- Closes the top of a robot's head and lets six microphones hear a visitor.
- Datum: the head's nodding axis, heights above it.
- Head: its skin is round about that axis, radius 111 mm at the centre and 106.5 mm at 43 mm to either side. A 72 mm hole is open at the top.
- Microphone board: 67 mm across, top face at height 106, held by three screws on a 19 mm radius that come from below. It is fitted to the cap before the cap goes on the head.
- Microphones: six on a 29 mm radius, hearing upward through the board. A soft gasket, 1.4 mm thick when squeezed, lies on the board.
- Sound must not pass from one microphone to the next inside the cap.
- Children will pat it: 30 N.
- Yearly need: 1,000.

An open space under the cap would mix the sound of all six microphones. So each gets a duct of its own: a 3 mm hole through the top, continued by a tube 7 mm wide that ends at height 107.4, just where it squeezes the gasket.

Tubes, bosses and shell come out of one mould in ABS. The wall is 2 mm. Three 5.5 mm bosses reach down to the board at height 106 and take 2.9 mm tapping screws, so board, gasket and cap form one unit before fitting.

The cap is 86 mm across and overlaps the hole by 7 mm all round. Its lower edge is cut to the head's own curve with 0.1 mm for adhesive, because a flat rim would rest on the head at the sides and gape 4 mm at front and back. The top rises gently to height 115, 4 mm above the head.

CAD program (CadQuery, mm):

```python
"""Crown cap."""

import math
import cadquery as cq

UP, DOWN = (0, 0, 1), (0, 0, -1)


def circle_of(radius, count, start=0):
    return [(radius * math.cos(a), radius * math.sin(a)) for a in (math.radians(start + 360 * k / count) for k in range(count))]


BOND = 0.1
RIB = 2
DRAFT = 0.7
HEAD_HALF = 130
HEAD_R = 111
HEAD_FULL = 2.2
CROWN_D = 86
CROWN_Z = 115
MIC_Z = 106
MIC_SCREWS = circle_of(19, 3, 90)
MIC_PORTS = circle_of(29, 6)
MIC_PORT_D = 3
GASKET_FITTED = 1.4


def rod(d, start, way, length, draft):
    """A cylinder from start along way; with draft it widens by so many degrees a side."""
    end_radius = d / 2 + length * math.tan(math.radians(draft))
    return cq.Workplane(obj=cq.Solid.makeCone(d / 2, end_radius, length, cq.Vector(*start), cq.Vector(*way)))


def turned(*profile):
    """A solid of revolution about z from corners (radius, z) or (radius, z, fillet); the first is sharp."""
    outline = cq.Workplane("XZ").moveTo(*profile[0])
    for before, here, after in zip(profile, profile[1:], profile[2:] + profile[:1]):
        if len(here) < 3:
            outline = outline.lineTo(*here)
            continue
        x, z, radius = here
        corner = cq.Vector(x, z)
        back = (cq.Vector(*before[:2]) - corner).normalized()
        on = (cq.Vector(*after[:2]) - corner).normalized()
        half = back.getAngle(on) / 2
        reach = radius / math.tan(half)
        start, end = corner + back * reach, corner + on * reach
        middle = corner + (back + on).normalized() * (radius * (1 / math.sin(half) - 1))
        outline = outline.lineTo(start.x, start.y).threePointArc((middle.x, middle.y), (end.x, end.y))
    return outline.close().revolve(360, (0, 0, 0), (0, 1, 0))


def skull(inset=0.0, spans=16):
    """The head, round about its ear axis."""
    half, depth = HEAD_HALF - inset, HEAD_R - inset

    # Half of a superellipse, from +x to -x through y = depth.
    fine = []
    for k in range(401):
        t = k * math.pi / 400
        x = half * math.copysign(abs(math.cos(t)) ** (2 / HEAD_FULL), math.cos(t))
        y = depth * math.sin(t) ** (2 / HEAD_FULL) if 0 < k < 400 else 0
        fine.append((x, y))

    # Spline points evenly spaced along its length
    run = [0]
    for a, b in zip(fine, fine[1:]):
        run.append(run[-1] + math.dist(a, b))
    points = [fine[0]]
    for k in range(1, spans):
        s = run[-1] * k / spans
        i = max(j for j, length in enumerate(run) if length <= s)
        f = (s - run[i]) / (run[i + 1] - run[i])
        (ax, ay), (bx, by) = fine[i], fine[i + 1]
        points.append((ax + (bx - ax) * f, ay + (by - ay) * f))
    points.append(fine[-1])

    speed = run[-1] / spans
    return (
        cq.Workplane("XY")
        .spline(points, tangents=[(0, speed), (0, -speed)], parameters=list(range(spans + 1)), scale=False)
        .close()
        .revolve(360, (0, 0, 0), (1, 0, 0))
    )


def boss(foot, body, outside, bore, length):
    """A cored screw boss from its free end at foot to the wall."""
    return rod(outside, foot, UP, length, DRAFT).cut(rod(bore, foot, UP, length, -DRAFT)).intersect(body)


def crown(inset):
    r, top = CROWN_D / 2 - inset, CROWN_Z - inset
    return turned((0, 95), (r + 0.4, 95), (r, top - 3, 2.6 - inset), (r / 2, top, 120), (0, top))


part = crown(0).cut(crown(RIB)).cut(skull(-BOND))

for x, y in MIC_SCREWS:
    part = part.union(boss((x, y, MIC_Z), crown(1), 5.5, 2.2, 14))

# a duct to each microphone
for x, y in MIC_PORTS:
    duct = rod(MIC_PORT_D + 2 * RIB, (x, y, MIC_Z + GASKET_FITTED), UP, 12, DRAFT)
    part = part.union(duct.intersect(crown(1)))

# Moulded holes that narrow to MIC_PORT_D at their far end.
for x, y in MIC_PORTS:
    part = part.cut(rod(MIC_PORT_D, (x, y, CROWN_Z), DOWN, CROWN_Z - MIC_Z, DRAFT))

result = part
```
